- Needed: a backing for the pad that rests on the wearer's lower back. It also clamps the hip belt to a worn frame.
- Heights count from the top of a 30 mm high cross beam, sideways sizes from its middle.
- The belt, 50 wide and 1 thick, lies across the beam's front from 0 to −50.
- An 8 mm frame bar under the beam is flush with its front. It has M4 threads at height −34, 30 and 72 to either side of the middle, and the belt has holes to match.
- A 10 mm foam pad is glued to the front and takes this piece's outline.
- Load: 145 N from the wearer's back, at less than 10 kPa.
- Indoors, next to the body, with sweat.
- Yearly need: 20.

At 10 kPa, 145 N needs at least 14,500 mm² of pad. A field 200 wide and 80 high, with a tongue 100 wide that rises 34 above the beam, gives about 19,400 mm², or 7.5 kPa. The tongue supports the back above the belt.

Beam and frame bar stiffen the middle, so the plate works only where it overhangs. 3 mm of 5052-H32 is enough. Even if all 145 N landed on the lower edge, the narrow bridges beside the lower slots would see about 49 MPa. On the tongue's upper edge the same force would put about 98 MPa into the two 10 mm bridges beside the upper slot, half of the alloy's yield strength of about 193 MPa.

Three 80 x 20 slots save weight. One lies above the belt and two below it, so the clamped strip of webbing keeps a full face against it. The four holes are countersunk to 9 mm, which puts the M4 heads flush under the foam.

The outline is laser cut with 8 mm corner radii. The holes are drilled and countersunk in a jig, and the plate is anodised black.

The model, in CadQuery:

```python
"""Lumbar plate. x runs sideways from the middle, y up from a line 21 below the beam's top, z forward from the belt."""

import cadquery as cq

CLEAR = {2: 2.4, 2.5: 2.7, 3: 3.4, 4: 4.5, 5: 5.5, 6: 6.6, 8: 9}
BEAM = 30
BOSS_R = 21
BEAM_TOP = BOSS_R
BEAM_LOW = BOSS_R - BEAM
FRAME_T = 8
FRAME_LOW = BEAM_LOW - FRAME_T
LUMBAR_W, LUMBAR_TOP = 100, 55  # the tongue: its width, and the height of its top from the origin
SACRUM_W, SACRUM_H, LUMBAR_T, LUMBAR_SCREWS = 200, 80, 3, (-72, -30, 30, 72)  # its plate, which reaches down from the beam's top
LUMBAR_SLOT, LUMBAR_SLOTS = (80, 20), [(-47, -41), (47, -41), (0, 37)]  # above and below the belt

LUMBAR_SINKS = [(x, FRAME_LOW + FRAME_T / 2) for x in LUMBAR_SCREWS]

base = cq.Workplane("XY", origin=(0, BEAM_TOP - SACRUM_H, 0))
tongue = base.box(LUMBAR_W, LUMBAR_TOP - BEAM_TOP + SACRUM_H, LUMBAR_T, centered=(True, False, False))

plate = (
    base.box(SACRUM_W, SACRUM_H, LUMBAR_T, centered=(True, False, False))
    .union(tongue)
    .edges("|Z")
    .fillet(8)
)

plate = (
    plate.faces(">Z")
    .workplane(origin=(0, 0, LUMBAR_T))
    .pushPoints(LUMBAR_SLOTS)
    .slot2D(*LUMBAR_SLOT)
    .cutThruAll()
)

plate = (
    plate.faces(">Z")
    .workplane(origin=(0, 0, LUMBAR_T))
    .pushPoints(LUMBAR_SINKS)
    .cskHole(CLEAR[4], 9, 90)
)

result = plate
```
